Each leg of a toy robot shows a mock shock absorber. This white cover goes over it and forms the knee. Positions are (across, up) from the cover's middle; heights are from the flat front of the shin.

- Shin: a window from −34 to 30 mm up and 12.5 mm to each side. The shin ends at 36 mm.
- Absorber: its base plate is 23.6 mm wide, from −36.9 to 38.6 mm up and 4.5 mm high, with 2.55 mm holes at (±7.5, 3). A flange behind the shin's wall holds it there.
- Its upper rod is up to 17.6 mm wide and 13.3 mm high, from 10 to 35 mm up. Its lower end is a block 17.6 mm wide and 15 mm high, from −36 to −22 mm. Both must show.
- The thigh's block begins 53 mm up.
- The cover has no fixing to the shin itself.
- Two per robot: 120,000 a year.

The absorber is already held behind the shin's wall, so the cover only has to hold on to the absorber. Two 2.4 mm pegs go into its base plate and are cemented. The shin's wall is then trapped between the two pieces, and no screw shows.

It is an ABS shell with 1.6 mm walls, drawn straight forward. It lies on the shin round the window and covers its edge. Sloping faces rise to 16 mm just above its middle.

Two openings show the rod above and the block below, with a bridge between them that carries the pegs. The upper opening widens into the side bevels, where it would end in a feather edge. A cut from the side leaves a flat land there.

Above the shin, a skirt runs 5.5 mm back towards the thigh. Panel lines, rivets and two round bosses are moulded on, all in the direction of draw.

The lugs at the cover's sides and the round bosses are cored from behind to about 1.6 mm. Solid, the lugs would be 4.9 mm thick, and the bosses would make 3.5 mm with the wall under them; both would sink and slow the moulding.

From 37 mm up, the inside of the side walls stands 0.2 mm further back. At the full 1.6 mm, these walls would leave the upper corners of the absorber's base plate only 0.005 mm, less than the play of the pegs; so they have 0.2 mm. The walls are 1.4 mm thick there, and 1.1 mm at the skirt's edge.

The part in CadQuery (millimetres):

```python
"""Shin frame. x runs across and z up from the cover's middle; forward is -y, and the shin's flat front lies at y = -29."""

import math
import cadquery as cq

DRAFT = 1.5
FINE = 0.6  # draft of ribs, posts and bores
LINE_W, LINE_DEPTH = 0.7, 0.4  # panel lines
FORWARD = cq.Vector(0, -1, 0)
ACROSS = cq.Vector(1, 0, 0)


def both(half):
    """A symmetric outline from its right half."""
    return half + [(-u, v) for u, v in reversed(half)]


def oblong(u0, u1, v0, v1):
    return [(u0, v0), (u1, v0), (u1, v1), (u0, v1)]


def inset(outline, by):
    """The outline with every side moved inward."""
    points = [cq.Vector(u, v, 0) for u, v in outline]
    following = points[1:] + points[:1]
    ways = [(q - p).normalized() for p, q in zip(points, following)]
    by *= math.copysign(1, sum(p.cross(q).z for p, q in zip(points, following)))
    out = []
    for k, p in enumerate(points):
        a, b = ways[k - 1], ways[k]
        move = by / (1 + a.dot(b))
        out.append((p.x - (a.y + b.y) * move, p.y + (a.x + b.x) * move))
    return out


def flat(*points):
    return cq.Face.makeFromWires(cq.Wire.makePolygon(points, close=True))


def block(low, high):
    """The flat-sided solid between two rings of points."""
    sides = [flat(low[k - 1], low[k], high[k], high[k - 1]) for k in range(len(low))]
    shell = cq.Shell.makeShell([flat(*low), flat(*high), *sides])
    return cq.Workplane(obj=cq.Solid.makeSolid(shell))


def ring(outline, height):
    """The outline's corners, that far forward."""
    return [cq.Vector(u, -height, v) for u, v in outline]


def pad(outline, a, b, draft=DRAFT):
    """The outline extruded forward from height a to height b, narrowing by the draft."""
    return block(ring(outline, a), ring(inset(outline, abs(b - a) * math.tan(math.radians(draft))), b))


def turned(profile, origin, way, angle=360):
    """A profile of (radius, height) revolved about the line from origin along way."""
    plane = cq.Plane(origin, ACROSS, ACROSS.cross(way))
    return cq.Workplane(plane).polyline(profile).close().revolve(angle, (0, 0, 0), (0, 1, 0))


def peg(at, d, a, b, draft=DRAFT):
    """A round pad from height a to height b."""
    length = b - a
    tip = d / 2 - length * math.tan(math.radians(draft))
    return turned([(0, 0), (d / 2, 0), (tip, length), (0, length)], cq.Vector(at[0], -a, at[1]), FORWARD)


def facet(p, q, r):
    """The plane through three points, facing forward."""
    p, q, r = cq.Vector(*p), cq.Vector(*q), cq.Vector(*r)
    normal = (q - p).cross(r - p)
    return cq.Plane(p, q - p, normal * math.copysign(1, normal.dot(FORWARD)))


def reflected(plane):
    origin, x_dir, z_dir = [cq.Vector(-v.x, v.y, v.z) for v in (plane.origin, plane.xDir, plane.zDir)]
    return cq.Plane(origin, x_dir, z_dir)


def trimmed(solid, planes, wall=0):
    """What lies behind all the planes."""
    for plane in planes:
        solid = solid.cut(cq.Workplane(plane).workplane(offset=-wall).rect(300, 300).extrude(100))
    return solid


def hull(outline, depth, planes, wall=0, past=0):
    """The body of a half shell: a pad from its seam, cut by facets. With wall, the room inside it, which runs past the seam."""
    past = past or (1 if wall else 0)
    grown = inset(outline, wall - past * math.tan(math.radians(DRAFT)))
    return trimmed(pad(grown, KNEE_Y - past, depth - wall), planes, wall)


def blended(outline, depth, planes, r):
    """A hull with its creases rounded: a core grown by r and cut off at the seam."""
    core = hull(outline, depth, planes, r, r + 1).solids()
    behind = cq.Workplane("XZ", origin=(0, -KNEE_Y, 0)).rect(200, 200).extrude(-20)
    return core.shell(r).union(core).cut(behind)


def onto(plane, at, lift=0):
    """Where a point of the front view falls on the plane."""
    p = cq.Vector(at[0], 0, at[1])
    return p + FORWARD * (((plane.origin - p).dot(plane.zDir) + lift) / FORWARD.dot(plane.zDir))


def relief(plane, outline, height, bevel=0.25, root=0.2):
    """A raised panel on a facet, or with a negative height the tool for a sunk one. Its flanks draw along the view."""
    low = [onto(plane, corner, -math.copysign(root, height)) for corner in outline]
    high = [onto(plane, corner, height) for corner in inset(outline, bevel)]
    return block(low, high)


def stroke(p, q, width=LINE_W):
    """The outline of a line of that width."""
    (u0, v0), (u1, v1) = p, q
    scale = width / 2 / math.hypot(u1 - u0, v1 - v0)
    du, dv = -(v1 - v0) * scale, (u1 - u0) * scale
    return [(u0 + du, v0 + dv), (u1 + du, v1 + dv), (u1 - du, v1 - dv), (u0 - du, v0 - dv)]


def stud(plane, at, d, height):
    """A domed rivet head on a facet."""
    r = (d * d / 4 + height * height) / (2 * height)
    centre = onto(plane, at) - plane.zDir * (r - height)
    return cq.Workplane(cq.Plane(centre, plane.xDir, plane.zDir)).sphere(r)


def mirrored(solid):
    """The feature and its twin on the other side."""
    return solid.mirror("YZ", union=True)


PEG_D = 2.4
SHIN_FRONT = -29
KNEE = both([(13.6, -38.8), (14.4, 23), (14, 36), (10.5, 52.3)])
KNEE_ROOM = both([(13.6, -38.8), (14.4, 23), (13.97, 37.1), (10.7, 52.3)])  # for the inside: 0.2 further out from 37 up, clear of the absorber's base plate
LUG = [(7, -1), (17.5, -1), (17.5, 16.5), (7, 11.6)]  # starts well inside the cover, so that its core opens into the room there
LUG_FACES = [facet((12, -40, 0), (12, -40, 9), (17.5, -34, 0)), facet((12, -40, 9), (16, -40, 9), (14, -33, 16.5))]
KNEE_Y, DECK_Y = -SHIN_FRONT + 0.05, 33.5
UPPER_WINDOW = both([(7.6, 11), (12.2, 27.5), (9.4, 37.4)])
LOWER_WINDOW, LOWER_WINDOW_R = both([(10.2, -36.8), (10.2, -17), (7, -4.8)]), 20  # the radius is at the middle corners
WINDOW_LAND = [(-46, 11), (-35, 27.5), (-42, 37.4)]  # a side cut that leaves a land where the upper window runs out in the bevel
KNEE_FACES = [facet((0, y0, z0), (5, y0, z0), (0, y1, z1)) for (y0, z0), (y1, z1) in
              [((-36.5, -39), (-44, -4)), ((-44, -4), (-45, 9)), ((-45, 9), (-41.5, 39)), ((-41.5, 39), (-36.5, 52.3))]]
KNEE_BEVEL = facet((14, -32.5, -36), (14, -32.5, 34), (9, -45, 3))
DAMPER_PEGS = [(-7.5, 3), (7.5, 3)]


def lower_window(a, b):
    """The tool for the lower window, which widens forward; its bends are conical."""
    r, widening = LOWER_WINDOW_R, (b - a) * math.tan(math.radians(DRAFT))
    (u0, v0), (u1, v1) = LOWER_WINDOW[1:3]
    angle = math.atan2(u0 - u1, v1 - v0)
    u, v = u0 - r, v0 - r * math.tan(angle / 2)  # centre of the right bend

    def section(outline, radius):
        start, end = (u + radius, v), (u + radius * math.cos(angle), v + radius * math.sin(angle))
        return both([outline[0], start, end, outline[2]])

    low = section(LOWER_WINDOW, r)
    high = section(inset(LOWER_WINDOW, -widening), r + widening)
    bend = turned([(0, 0), (r, 0), (r + widening, b - a), (0, b - a)], cq.Vector(u, -a, v), FORWARD, math.degrees(angle))
    return block(ring(low, a), ring(high, b)).union(bend).union(bend.mirror("YZ"))


def make_shin_frame():
    planes = [*KNEE_FACES, KNEE_BEVEL, reflected(KNEE_BEVEL)]
    _, bridge, _, cap = KNEE_FACES
    part = blended(KNEE, 47, planes, 0.9)
    part = part.union(mirrored(hull(LUG, 41, LUG_FACES)))
    part = part.union(pad(both([(13.7, 37.4), (10.5, 52.3)]), KNEE_Y, 23.5))
    for x in (-4.6, 4.6):
        centre = onto(cap, (x, 43.6))
        part = part.union(turned([(0, -1), (3.9, -1), (3.9, 0), (3.1, 1.3), (2.5, 1.3), (2.2, 1.7), (0, 1.9)], centre, cap.zDir))
    for x in (-5.7, 5.7):
        part = part.union(stud(bridge, (x, 0.6), 3.4, 1.1))
    for w, z in ((2.2, 1.5), (3, 3.7), (3.8, 5.9)):
        part = part.union(relief(bridge, both([(w - 0.5, z), (w, z + 1.5)]), 0.5))
    part = part.union(mirrored(relief(cap, stroke((9.3, 39.8), (8.7, 51), 1.2), 0.6)))
    part = part.cut(relief(cap, oblong(-7.4, 7.4, 48.4, 50.6), -0.5))
    part = part.cut(mirrored(relief(KNEE_BEVEL, stroke((12.3, -35.5), (12.3, -3)), -LINE_DEPTH, 0.15)))
    part = part.cut(hull(KNEE_ROOM, 47, planes, 1.6, 7))
    part = part.cut(pad(UPPER_WINDOW, 30, 48, -DRAFT)).cut(lower_window(30, 48))
    # The lugs and the round bosses are cored from behind
    part = part.cut(mirrored(hull(LUG, 41, LUG_FACES, 1.6)))
    for x in (-4.6, 4.6):
        part = part.cut(turned([(0, -2), (3.75, -2), (1.3, 0.2), (0, 0.2)], onto(cap, (x, 43.6)), cap.zDir))
    part = part.cut(cq.Workplane("YZ").polyline(WINDOW_LAND).close().extrude(15, both=True))
    room = hull(KNEE, 47, planes, 1)
    for at in DAMPER_PEGS:
        part = part.union(peg(at, PEG_D, DECK_Y - 1.6, 46, -FINE).intersect(room))
    return part


result = make_shin_frame()
```
